- Datum: the motor frame's rear face, z rearward; angles from the cable side. The part holds the rear bearing and carries the encoder.
- Frame: 35.1 mm bore. Two M3 x 60 tie screws, 20.6 mm out at 45° and 225°; their threads start at z -52, 7.2 mm deep.
- Bearing 6 x 19 x 6, z 0 to 6, clamped from the front by a flat plate on two M2.5 x 10 screws, 12.4 mm out at 145° and 325°, needing 2 mm of thread beyond z 0.
- Encoder housing: 16 mm pilot, 1.8 mm long, foot at z 8; M2 screws 14.8 mm out at 90° and 270°.
- Cover: follows the frame's 38 mm outline, 1.3 mm wall; stops at z 10.5 on M2.5 screws, 16.5 mm out at 60° and 240°.
- Earth: M3 screw at z 8, 13.4 mm out at 30°; the 1.6 mm core arrives with its lug fitted.
- 30 N across, 84 N rearward.
- 50,000 yearly.

Encoder and bearing must share one axis, so that decides the machining: spigot, 19.01 mm bearing seat and 16 mm register are turned in one chucking of an A380 die casting.

- The step from 19 to 16 mm takes the axial load: 84 N over about 55 mm² of the ring's flat face is 1.5 MPa.
- The web's front face lies 0.15 mm behind the bearing's, so the clamp plate always presses on the ring and never on the bracket.
- The boss wall is about 2 mm round the bearing. Ribs run from it to the screw pads, all faced at z 8.
- The plate is 3 mm thick, which puts 5 mm of each tie screw into its thread.
- Two posts rise to z 10.5 and stop the cover there.
- The earth notch, about 3 mm wide, is open to the plate's edge. The core is laid in sideways, and its lug need not be threaded through a hole.

CAD program (CadQuery, mm):

```python
"""Rear bracket. Here z runs rearward from the motor's mounting face, so the frame's rear face, z 0 in the brief, lies at SEAM_Z = 61.5; +x points to the cable side."""

from math import cos, radians, sin, tan
import cadquery as cq

BODY, LOBE_R, BLEND_R = 38, 3, 12
SEAM_Z = 61.5
TIE_R = 20.6
TIE_ANGLE = 45
REAR_BORE = 35.1
SPIGOT_H = 2
SPIGOT_WALL = 1.6
SPIGOT_PLAY = 0.04
LEAD_IN = 0.3
CAST_DRAFT = 3
CLEAR = {2: 2.4, 2.5: 2.9, 3: 3.4}
REAR_BEARING = (6, 19, 6)
REAR_BEARING_Z = 61.5
REAR_FLOOR_Z = REAR_BEARING_Z + REAR_BEARING[2]
REAR_SEAT_D = 19.01
REAR_WEB_Z = REAR_BEARING_Z + 0.15  # the outer ring stands proud of the web, so that the retainer clamps it at any width
REAR_BOSS_D, REAR_BOSS_Z, PLATE_Z, REGISTER_D, PAD_D, PAD_DEPTH = 23.4, 69.5, 64.5, 16, 5.6, 6.2
RETAINER_R = 12.4
RETAINER_ANGLE = 145
COVER_WALL = 1.3
COVER_PLAY = 0.1
POST_R = 16.5
POST_ANGLE = 60
POST_D = 5.2
POST_Z = 72
POST_DEPTH = 6.8
EARTH_R = 13.4
EARTH_ANGLE = 30
EARTH_WAY = (14.6, -4)
EARTH_WAY_W = 3.2
LEG_R = 14.8
LEG_ANGLE = 90
LEG_W = 4.8


def polar(radius, angle):
    return radius * cos(radians(angle)), radius * sin(radians(angle))


def pair(radius, angle):
    """Two places opposite each other."""
    return [polar(radius, angle), polar(radius, angle + 180)]


def level(z):
    return cq.Workplane("XY", origin=(0, 0, z))


def turned(points):
    """A solid of revolution about z, from (diameter, z) corners."""
    return cq.Workplane("XZ").polyline([(d / 2, z) for d, z in points]).close().revolve(360, (0, 0), (0, 1))


def drilled(d, top, depth):
    """A blind hole that ends in a 140 degree drill point."""
    return turned([(0, top), (d, top), (d, top - depth), (0, top - depth - d / 2 * tan(radians(20)))])


def body_section(inset=0):
    """The body's section, with its lobes and blends rounded."""
    half = BODY / 2 - inset
    cut = half * tan(radians(22.5))
    corners = [(half, half), (-cut, half), (-half, cut), (-half, -half), (cut, -half), (half, -cut)]
    return (
        cq.Sketch()
        .polygon(corners + corners[:1])
        .vertices(">(1,1,0) or <(1,1,0)")
        .fillet(LOBE_R - inset)
        .reset()
        .vertices(">(-1,1,0) or <(-1,1,0)")
        .fillet(BLEND_R - inset)
        .reset()
    )


EARTH_AT = polar(EARTH_R, EARTH_ANGLE)


def bearing_boss(top):
    """The rear bracket's bearing boss, with ribs that end in the pads for the retainer's, the encoder's and the earth screws."""
    height = top - PLATE_Z
    boss = level(PLATE_Z).circle(REAR_BOSS_D / 2).extrude(height, taper=CAST_DRAFT)
    for middle, length, angle, width in (
        ((0, 0), 2 * RETAINER_R, RETAINER_ANGLE, PAD_D),
        ((0, 0), 2 * LEG_R, LEG_ANGLE, LEG_W + 0.3),
        (polar(EARTH_R / 2, EARTH_ANGLE), EARTH_R, EARTH_ANGLE, PAD_D + 0.4),
    ):
        rib = level(PLATE_Z).center(*middle).slot2D(length + width, width, angle).extrude(height, taper=CAST_DRAFT)
        boss = boss.union(rib)
    return boss


def earth_notch(top=PLATE_Z, bottom=SEAM_Z - SPIGOT_H):
    """Open to the plate's edge, so that the bracket passes the earth core and its lug without threading."""
    width = EARTH_WAY_W + 2 * (top - PLATE_Z) * tan(radians(CAST_DRAFT))
    return (
        level(top)
        .center(BODY / 2, EARTH_WAY[1])
        .slot2D(2 * (BODY / 2 - EARTH_WAY[0]) + width, width)
        .extrude(bottom - top, taper=CAST_DRAFT)
    )


def rear_plate():
    """The plate and its spigot, which is hollow round the retainer."""
    spigot, nose = REAR_BORE - SPIGOT_PLAY, SEAM_Z - SPIGOT_H
    inner = spigot - 2 * SPIGOT_WALL
    return (
        level(SEAM_Z)
        .placeSketch(body_section(COVER_WALL + COVER_PLAY))
        .extrude(PLATE_Z - SEAM_Z, taper=CAST_DRAFT)
        .union(turned([(0, nose), (0, SEAM_Z), (spigot, SEAM_Z), (spigot, nose + LEAD_IN), (spigot - 2 * LEAD_IN, nose)]))
        .cut(turned([(0, nose), (inner, nose), (inner, REAR_WEB_Z), (0, REAR_WEB_Z)]))
    )


bracket = rear_plate().union(bearing_boss(REAR_BOSS_Z))

posts = (
    level(PLATE_Z)
    .pushPoints(pair(POST_R, POST_ANGLE))
    .circle((POST_D + 0.4) / 2)
    .extrude(POST_Z - PLATE_Z, taper=CAST_DRAFT)
)
bracket = bracket.union(posts).cut(earth_notch())

bracket = bracket.cut(
    turned([(0, REAR_WEB_Z), (REAR_SEAT_D + 2 * LEAD_IN, REAR_WEB_Z), (REAR_SEAT_D, REAR_WEB_Z + LEAD_IN), (REAR_SEAT_D, REAR_FLOOR_Z),
            (REGISTER_D, REAR_FLOOR_Z), (REGISTER_D, REAR_BOSS_Z - LEAD_IN), (REGISTER_D + 2 * LEAD_IN, REAR_BOSS_Z), (0, REAR_BOSS_Z)])
)

for places, d in ((pair(TIE_R, TIE_ANGLE), CLEAR[3]), (pair(RETAINER_R, RETAINER_ANGLE), CLEAR[2.5])):
    bracket = bracket.copyWorkplane(level(POST_Z)).pushPoints(places).hole(d)

for places, d, top, depth in (
    (pair(POST_R, POST_ANGLE), 2.5, POST_Z, POST_DEPTH),
    (pair(LEG_R, LEG_ANGLE), 2, REAR_BOSS_Z, PAD_DEPTH),
    ([EARTH_AT], 3, REAR_BOSS_Z, PAD_DEPTH),
):
    for x, y in places:
        bracket = bracket.cut(drilled(d, top, depth).translate((x, y, 0)))

result = bracket
```
